Each flexible coupling of a lifting unit has a pack of thin steel discs between two hubs. At four points an M4 screw ties the pack to one of the hubs, two points to each. This part sits on that screw, centres the pack on the hub and keeps the two apart. Distances run from the hub's face.

- Hub: a 5.5 mm seat, 0.8 mm deep, with the M4 thread behind it.
- Pack: from 2.5 to 3.4 mm, with a 5.5 mm hole. Its corner is rounded to 4 mm radius about the hole, and nothing may stand out past it.
- Beyond the pack: a washer with a recess 5.6 mm wide and 0.9 mm deep, facing the pack.
- Screw force: about 4 kN, which must clamp the pack firmly.
- Side pull from the pack: 245 N, reversing.
- Coolant mist and dust.
- 2,400 a year.

One turned piece does both jobs: a shoulder spaces the pack, and a neck on each side of it centres hub and discs on each other.

- **Shoulder 7.5 mm across, 2.5 mm thick:** it fills the gap and stays 0.25 mm inside the pack's rounded corner. The screw presses it on the pack with 4,000 / 18 mm² = 220 MPa. Mild steel yields at about 235, so the bush is of 42CrMo4.
- **Necks 5.48 mm:** they have 0.02 mm of play in the 5.5 mm holes. The 4.2 mm bore for the screw leaves a 0.64 mm wall, and the side pull shears it at only 245 / 9.7 mm² = 25 MPa.
- **Neck lengths 0.7 and 1.6 mm:** they end 0.1 mm short of the seat's floor and 0.2 mm short of the recess's. The screw force therefore goes through the shoulder and the pack. At a friction of 0.12 it holds 480 N, so the discs do not slip.

A 5 µm nickel coat protects it from the mist.

The model, in CadQuery:

```python
"""Disc bush."""

import cadquery as cq

TIGHT = 0.01
DISC_T = 0.3
DISCS = 3
DISC_HOLE = 5.5
BUSH_D = 7.5
BUSH_T = 2.5
BUSH_BORE, BUSH_SEAT = 4.2, 0.8  # each bush fits a seat in its hub and the reamed holes of the pack, and so centres them

BUSH_NECK, BUSH_LOW, BUSH_HIGH = DISC_HOLE - 2 * TIGHT, 0.1 - BUSH_SEAT, BUSH_T + DISCS * DISC_T + BUSH_SEAT - 0.1

neck = (
    cq.Workplane("XY", origin=(0, 0, BUSH_LOW))
    .circle(BUSH_NECK / 2)
    .extrude(BUSH_HIGH - BUSH_LOW)
    .faces(">Z")
    .edges()
    .chamfer(0.2)
)
collar = cq.Workplane("XY").circle(BUSH_D / 2).extrude(BUSH_T).faces(">Z").edges().chamfer(0.1)

result = neck.union(collar).faces(">Z").workplane(origin=(0, 0, 0)).hole(BUSH_BORE)
```
